Design the right-hand arm of a crank operator for awning windows, 50,000 a year, out in the rain. Datum: its pivot, with the arm lying along +x, +y outward. It turns on a 12 mm post, between rings of 31 to 35 mm diameter that leave 3.2 mm of height. A 4 mm rivet tail at (381, 26) carries a shoe, which pulls outward with 50 N at worst and lifts the tip 40 mm as the window opens. The drive is a left-hand, one-start worm: lead 4.5, 14.5 across, 10 at the root, 25° flanks. Its axis passes 28.5 mm from the pivot on the −x side, at the arm's mid-height, and rises at 40° toward −y. One turn must give 15°. The swing runs from 1.2°, where the arm's −y edge meets a fixed wall at (26, 18.5), to 75°, where a flat stop stands 13 mm from the pivot, 19° off the y axis. A fixed post leaves 18 mm of room toward (18.5, −12). Outside the hub there is 2.5 mm clear above.

Fifteen degrees a turn means a 24-tooth wheel, and the 74° swing uses only about five pitches. Eight teeth are enough, and they are blanked in one piece with the arm.

The 40 mm lift decides the thickness. Without its rib, a 3 mm arm bends up with about 19 N; at 4 mm it would take 2.4 times as much. Its straight part is 16 mm wide.

The teeth decide the material. The pull makes 19 N·m at the pivot, or 0.86 kN on one tooth at 22 mm radius. I estimate 1150 MPa at the tooth root, so the arm is C45, hardened and tempered to yield at about 1200. That margin is thin and must be tested. Roots are rounded 0.7 mm, and the flanks are bevelled at 41° to lean with the thread.

The hub's back has a 17.5 mm radius, which clears the post and covers the rings. A knee with its edge 13 mm from the pivot lands flat on the stop. A pressed rib, 1.5 mm high, lies near the root. Paint protects the arm.

CAD program (CadQuery, mm):

```python
"""Right arm."""

from math import acos, atan2, cos, degrees, radians, sin, sqrt, tan
import cadquery as cq

SIDES = {"Left": -1, "Right": 1}
WORM_D = 14.5
WORM_ROOT_D = 10
TEETH, TOOTH_COUNT = 24, {-1: 7, 1: 8}  # of a whole wheel, and on each arm: the two sides of a worm lie half a pitch apart
TOOTH_W = {-1: (4.7, 2.1), 1: (4.4, 2.2)}  # at root and tip; the lead adds to the worm's slope on the right, and takes from it on the left
TOOTH_ROUND, TIP_CLEARANCE = 0.7, 0.25
BEVEL_ANGLE, BEVEL_OVER = 82, 1  # the vee that slants each flank to the worm's slope, and how far its point passes the arm's middle, which rounds the root
PIVOT_X = 28.5
TEETH_ROOT_R, TEETH_TIP_R = PIVOT_X - WORM_D / 2 - TIP_CLEARANCE, PIVOT_X - WORM_ROOT_D / 2 - TIP_CLEARANCE
ARM_L, ARM_W, ARM_OFFSET = 381, 16, 26
ARM_T = 3
HUB_R = 17.5
HUB_BLEND = 10
HUB_HOLE = 12.2
TEETH_MIDDLE = 142.5
NOTCH_R = 5
KNEE_ANGLE, KNEE_OFFSET, KNEE_R = 34, 13, 20
RIB_FROM, RIB_L, RIB_W = 25, 55, 6  # the rib's flat top
RIB_H, BEVEL_DEPTH = 1.5, ARM_T / 2 + BEVEL_OVER
TIP_HOLE = 4.2


def slope(angle):
    return tan(radians(angle))


def polar(radius, angle):
    return radius * cos(radians(angle)), radius * sin(radians(angle))


def turned(at, angle):
    c, s = polar(1, angle)
    return cq.Vector(at.x * c - at.y * s, at.x * s + at.y * c)


def tooth_flank(side):
    """Root and tip of a tooth that points along +x, on its -y side."""
    root, tip = TOOTH_W[side]
    return cq.Vector(sqrt(TEETH_ROOT_R**2 - root**2 / 4), -root / 2), cq.Vector(TEETH_TIP_R, -tip / 2)


def bevel_line(side):
    """Where the point of the vee runs along this flank, from beyond the tip to the root."""
    root, tip = tooth_flank(side)
    up = (tip - root).normalized()
    return [at + turned(up, -90) * (BEVEL_OVER * slope(BEVEL_ANGLE / 2)) for at in (tip + up * ARM_T, root + up * (TOOTH_ROUND / 2))]


def tooth_angles(side):
    return [TEETH_MIDDLE + (k - (TOOTH_COUNT[side] - 1) / 2) * 360 / TEETH for k in range(TOOTH_COUNT[side])]


def arm_plate(side):
    """As for the right arm, with the teeth of that side; the left arm is its mirror image."""
    inner, outer = ARM_OFFSET + ARM_W / 2, ARM_OFFSET - ARM_W / 2
    foot = cq.Vector(*polar(KNEE_OFFSET, KNEE_ANGLE + 90))
    knee = cq.Vector(foot.x + (inner - foot.y) / slope(KNEE_ANGLE), inner)
    notch = foot + (knee - foot).normalized() * sqrt(TEETH_ROOT_R**2 - KNEE_OFFSET**2)
    tooth = [*tooth_flank(side), *[cq.Vector(at.x, -at.y) for at in reversed(tooth_flank(side))]]
    teeth = [turned(at, angle) for angle in tooth_angles(side) for at in tooth]
    back = turned(teeth[-1].normalized(), degrees(acos(HUB_R / TEETH_ROOT_R))) * HUB_R
    blend = cq.Vector(sqrt((HUB_R + HUB_BLEND) ** 2 - (outer - HUB_BLEND) ** 2), outer - HUB_BLEND)
    plate = (
        cq.Workplane("XY")
        .moveTo(back.x, back.y)
        .threePointArc((0, -HUB_R), blend.normalized() * HUB_R)
        .tangentArcPoint((blend.x, outer), relative=False)
        .lineTo(ARM_L, outer)
        .threePointArc((ARM_L + ARM_W / 2, ARM_OFFSET), (ARM_L, inner))
        .polyline([knee, notch, *teeth], includeCurrent=True)
        .close()
        .extrude(ARM_T)
    )
    for corners, radius in (([knee], KNEE_R), ([notch], NOTCH_R), (teeth, TOOTH_ROUND)):
        middles = [at + cq.Vector(0, 0, ARM_T / 2) for at in corners]
        plate = (
            plate.edges("|Z")
            .filter(lambda e: any((e.Center() - at).Length < 0.01 for at in middles))
            .fillet(radius)
        )
    return plate


def bevel(side):
    """The vee along one flank of a tooth, from below."""
    start, end = bevel_line(side)
    middle, run = (start + end) * 0.5, start - end
    width = 2 * BEVEL_DEPTH * slope(BEVEL_ANGLE / 2)
    return (
        cq.Workplane("XY")
        .moveTo(middle.x, middle.y)
        .slot2D(run.Length + width, width, degrees(atan2(run.y, run.x)))
        .extrude(BEVEL_DEPTH - BEVEL_OVER / 2, taper=BEVEL_ANGLE / 2)
    )


side = SIDES["Right"]

under = bevel(side)
over = under.rotate((0, 0, 0), (1, 0, 0), 180).translate((0, 0, ARM_T))
arm = arm_plate(side)
for angle in tooth_angles(side):  # each tooth leans with the worm's thread
    arm = arm.cut(under.rotate((0, 0, 0), (0, 0, 1), angle))
    arm = arm.cut(over.rotate((0, 0, 0), (0, 0, 1), angle))

# the pressed rib
rib = (
    cq.Workplane("XY")
    .moveTo(RIB_FROM + RIB_L / 2, ARM_OFFSET)
    .slot2D(RIB_L + 2 * RIB_H, RIB_W + 2 * RIB_H)
    .extrude(RIB_H, taper=45)
)
arm = arm.union(rib.translate((0, 0, ARM_T))).cut(rib)

arm = arm.cut(cq.Workplane("XY").circle(HUB_HOLE / 2).extrude(ARM_T))
arm = arm.cut(cq.Workplane("XY").moveTo(ARM_L, ARM_OFFSET).circle(TIP_HOLE / 2).extrude(ARM_T))
if side < 0:
    arm = arm.mirror("YZ")

result = arm
```
